Gloved hands push the two handles of a bolt cutter together with up to 640 N each, in rain and mud, and this part is what they hold. It goes onto the end of a steel tube 19 mm in diameter, which is straight for its last 116 mm and then bends gently away; the tube should be covered for 118 mm. Measured from the tube's axis, the finger side may stand out 19 mm at most, so that fingers stay free when the handles are forced shut, and the back 28 mm. It must neither slide off nor turn on the tube. It has no insulating duty. The same part should fit the left and the right handle, which makes 100,000 a year.

A soft sleeve that grips by its own stretch suits the job. I mould it in thermoplastic elastomer on a core pin. The bore is 18.2 mm, 0.8 mm smaller than the tube, and adhesive wetted on at assembly helps it slide on and then holds it. The mouth opens to 19.8 mm to start it over the tube, and a 2 mm vent in the butt lets the air out.

The section is an oval 26 mm thick. Four hollows on the finger side seat the fingers, and a collar 29.5 mm thick keeps the hand from sliding up the tube. The finger side reaches 17.9 mm from the axis and the back just over 17, both inside the limits.

The shape is symmetrical about the mould's parting plane, which runs through the finger hollows, so one part fits both handles. Walls stay under 9 mm. A small flat on the butt takes the gate.

CAD program (FreeCAD, mm):

```python
"""Grip."""

import FreeCAD as App
import Part
from FreeCAD import Vector

TUBE_D = 19
COLLAR_BACK, COLLAR_FRONT = [(12, 2.7), (15, -2.5), (17.2, -8.3)], [(-11, -3), (-14.5, -8.5), (-17.5, -16.5)]
GRIP_BACK = [(14.1, -16.5), (13.6, -30), (14, -50), (15.2, -72), (16.1, -94), (16.1, -106), (14.3, -115.5), (9.5, -121.5), (2, -125)]
GRIP_FRONT = [(-17, -21), (-17.1, -31), (-14.5, -42), (-16.8, -51), (-14.5, -61.5), (-16.8, -72), (-14.5, -83), (-16.8, -94),
              (-14.3, -107), (-17.9, -120), (-16, -125.5), (-11, -127.6)]
GRIP_L = 127
COLLAR_T, GRIP_T = (22, 26.5, 29.5), 26
GRIP_BORE, GRIP_DEPTH, FLOOR_SLANT = TUBE_D - 0.8, 118, 17  # stretched over the tube; the floor follows the butt
LEAD_IN, LEAD_IN_L = 0.8, 5  # the mouth stands clear of the tube
VENT_D = 2  # lets the air out as the grip goes on


def grip_section(back, front, thickness):
    back, front = Vector(*back), Vector(*front)
    middle = (back + front) * 0.5
    side = middle - Vector(0, 0, thickness / 2)
    return Part.Wire(Part.Ellipse(front, side, middle).toShape())


def spline(points):
    curve = Part.BSplineCurve()
    curve.interpolate([Vector(x, y, 0) for x, y in points])
    return curve.toShape()


def loft(sections):
    return Part.makeLoft(sections, True, False, False, 8)


def solid_grip():
    steps = [k / 36 for k in range(37)]
    back = spline(GRIP_BACK).discretize(len(steps))
    front = spline(GRIP_FRONT).discretize(len(steps))
    collar = [grip_section(*row) for row in zip(COLLAR_BACK, COLLAR_FRONT, COLLAR_T)]
    sleeve = [
        grip_section(b, f, GRIP_T * (1 - 0.9 * t**24) ** 0.5) for b, f, t in zip(back, front, steps)
    ]  # rounds off at the butt
    below = Part.makeBox(80, 20, 80, Vector(-40, -GRIP_L - 20, -40))
    return (
        loft(collar)
        .fuse(loft([collar[-1], sleeve[0]]))
        .fuse(loft(sleeve))
        .cut(below)  # a small flat for the gate
    )


def grip_core(proud=5):
    r, mouth = GRIP_BORE / 2, COLLAR_FRONT[0][1]
    under_floor = Part.makeBox(80, 40, 80, Vector(r - 40, -GRIP_DEPTH - 40, -40))
    under_floor.rotate(Vector(r, -GRIP_DEPTH, 0), Vector(0, 0, 1), FLOOR_SLANT)
    vent = Part.makeCylinder(VENT_D / 2, GRIP_L + 2, Vector(0, 0, 0), Vector(0, -1, 0))
    points = [(0, proud), (r + LEAD_IN, proud), (r + LEAD_IN, mouth), (r, mouth - LEAD_IN_L), (r, -GRIP_L), (0, -GRIP_L)]
    profile = Part.Face(Part.makePolygon([Vector(x, y, 0) for x, y in points + points[:1]]))
    return profile.revolve(Vector(0, 0, 0), Vector(0, 1, 0), 360).cut(under_floor).fuse(vent)


result = solid_grip().cut(grip_core())
Part.show(result)
```
